Two swinging arms lead a 12 mm rope to the nose of an underwater vehicle. Each arm's end needs a broad, rope-friendly cover that also closes its slot in the nose when folded. Sixteen a year.

Datum: the arm's pivot, 36.5 mm from the hull's axis; distances run aft.
- The slot is 33 mm high and runs from 339 to 561 mm.
- The nose's outline is a 2230 mm arc, tangent at 686 mm to a cylinder of 232.5 mm radius. Forward of 376 mm it tightens to 1510 mm.
- The arm is a flat bar, 12 mm thick and 14 mm deep. It follows the outline 4 mm inside it and ends at 555 mm. Forward of 341 mm it steps out to the outline itself and is 18 mm deep. M4 threads cross it at 376 and 524 mm, on its centreline.

The rope presses on the outer face with up to 300 N. The arm swings 125 degrees outward. Sea water.

Folded, the outer face has to continue the nose, so it follows the same arcs. A height of 30 mm leaves 1.5 mm above and below in the slot. Chamfers of 3 mm on the inner edges guide it home, and the front end is cut to an arc about the pivot so that it swings clear of the slot's end.

The rope crosses the outer face upright. I leave 3.8 mm of plastic there with the metal bar behind it. A taut rope bears mainly on the rounds of the face's two long edges, 6 to 9 mm above and below the bar, with up to 150 N on each. That bends the plastic over the bar with at most 1350 N mm: about 19 MPa if 30 mm of its length shares the load, against some 45 MPa for printed PA12, so it holds.

Left square, those two edges and the outer edge of the aft end would chafe the rope, so all three are rounded to a radius of 3 mm. Folded, this widens the gap at the nose's surface from 1.5 to 4.5 mm above and below, and from 2 to 5 mm at the aft end.

The bar enters from the inner side through a groove 12.3 mm high, with about 9 mm of plastic above and below. Two M4 screws, sunk in one side, keep the cover on.

Printed PA12 suits the curved, grooved shape at sixteen a year. It is also kinder to a rope than a metal edge.

The model, in CadQuery:

```python
"""Arm paddle, folded. x runs forward, y outward from the hull's axis, and z = 0 is at mid-height; the arm's pivot, from which the brief measures aft, lies at x = 2086, y = 36.5."""

from math import asin, cos, degrees, hypot, radians, sin
import cadquery as cq

HULL_R = 232.5
NOSE_START, NOSE_ARCS = 1400, [(2230, 8), (1510, 18), (420, 40)]  # (radius, slope at its end)
CLEARANCE = 4.5  # M4
CAP_HEAD = 7  # ISO 4762, M4: across
ARM_END = 1527
PADDLE_FRONT = 1745
ARM_T = 12
ARM_W = 14
PADDLE_H = 30
PADDLE_WALL = 4
GRIP_MODULE = 5
GRIP_TEETH = 11
GRIP_Y = 9
GRIP_R = GRIP_MODULE * GRIP_TEETH / 2
PIVOT = (2086, GRIP_Y + GRIP_R)


def arcs_of(arcs, x, r):
    """Tangent arcs that leave the cylinder: (centre along, centre radius, radius, first slope, last slope)."""
    first, out = 0, []
    for radius, last in arcs:
        cx, cr = x - radius * sin(radians(first)), r - radius * cos(radians(first))
        out.append((cx, cr, radius, first, last))
        x, r, first = cx + radius * sin(radians(last)), cr + radius * cos(radians(last)), last
    return out


NOSE = arcs_of(NOSE_ARCS, NOSE_START, HULL_R)


def surface(x, inset=0):
    """Radius and slope of the nose at x, so far inside the skin."""
    cx, cr, radius, *_ = next(a for a in NOSE if x <= a[0] + (a[2] - inset) * sin(radians(a[4])))
    slope = asin((x - cx) / (radius - inset))
    return cr + (radius - inset) * cos(slope), degrees(slope)


def outline(x0, x1, inset):
    """The points (x, radius) of the nose's arcs from x0 to x1, so far inside the skin: ends, with a middle point between them."""
    first, last = surface(x0, inset)[1], surface(x1, inset)[1]
    points = [(x0, surface(x0, inset)[0])]
    for cx, cr, radius, a, b in NOSE:
        a, b = max(a, first), min(b, last)
        if b > a:
            points += [(cx + (radius - inset) * sin(radians(t)), cr + (radius - inset) * cos(radians(t))) for t in ((a + b) / 2, b)]
    return points


def band(x0, x1, outer, inner, z):
    """The profile between two insets of the nose, at height z."""
    top = outline(x0, x1, outer)
    low = outline(x0, x1, inner)[::-1]
    profile = cq.Workplane("XY", origin=(0, 0, z)).moveTo(*top[0])
    for middle, end in zip(top[1::2], top[2::2]):
        profile = profile.threePointArc(middle, end)
    profile = profile.lineTo(*low[0])
    for middle, end in zip(low[1::2], low[2::2]):
        profile = profile.threePointArc(middle, end)
    return profile.close()


def is_deeper(edge, inset):
    """Whether an edge's middle lies further inside the skin than the inset."""
    middle = edge.positionAt(0.5)
    return middle.y < surface(middle.x, inset)[0]


PADDLE_BOLTS = [(x, surface(x, PADDLE_WALL + ARM_W / 2)[0]) for x in (ARM_END + 35, PADDLE_FRONT - 35)]

paddle = band(ARM_END, PADDLE_FRONT - 0.3, 0, ARM_W + PADDLE_WALL, -PADDLE_H / 2).extrude(PADDLE_H)
paddle = paddle.edges("%CIRCLE").filter(lambda e: is_deeper(e, ARM_W)).chamfer(3)  # leads it into its slot

long_edges = paddle.edges("%CIRCLE").filter(lambda e: not is_deeper(e, PADDLE_WALL))
paddle = long_edges.add(paddle.edges("<X").edges(">Y")).fillet(3)  # the rope bends over these and the aft end's outer edge

arm_slot = band(
    ARM_END + PADDLE_WALL - 0.3, PADDLE_FRONT + 5, PADDLE_WALL - 0.2, 2 * ARM_W, -ARM_T / 2 - 0.3
).extrude(ARM_T + 0.3)
swing = (
    cq.Workplane("XY", origin=(*PIVOT, -PADDLE_H))
    .circle(hypot(PIVOT[0] - PADDLE_FRONT, PIVOT[1] - surface(PADDLE_FRONT)[0]) + 1)
    .extrude(2 * PADDLE_H)
)

result = (
    paddle.cut(arm_slot)
    .cut(swing)
    .copyWorkplane(cq.Workplane("XY", origin=(0, 0, PADDLE_H / 2)))
    .pushPoints(PADDLE_BOLTS)
    .cboreHole(CLEARANCE, CAP_HEAD + 1, 4.5, (PADDLE_H - ARM_T) / 2 + 1)
)
```
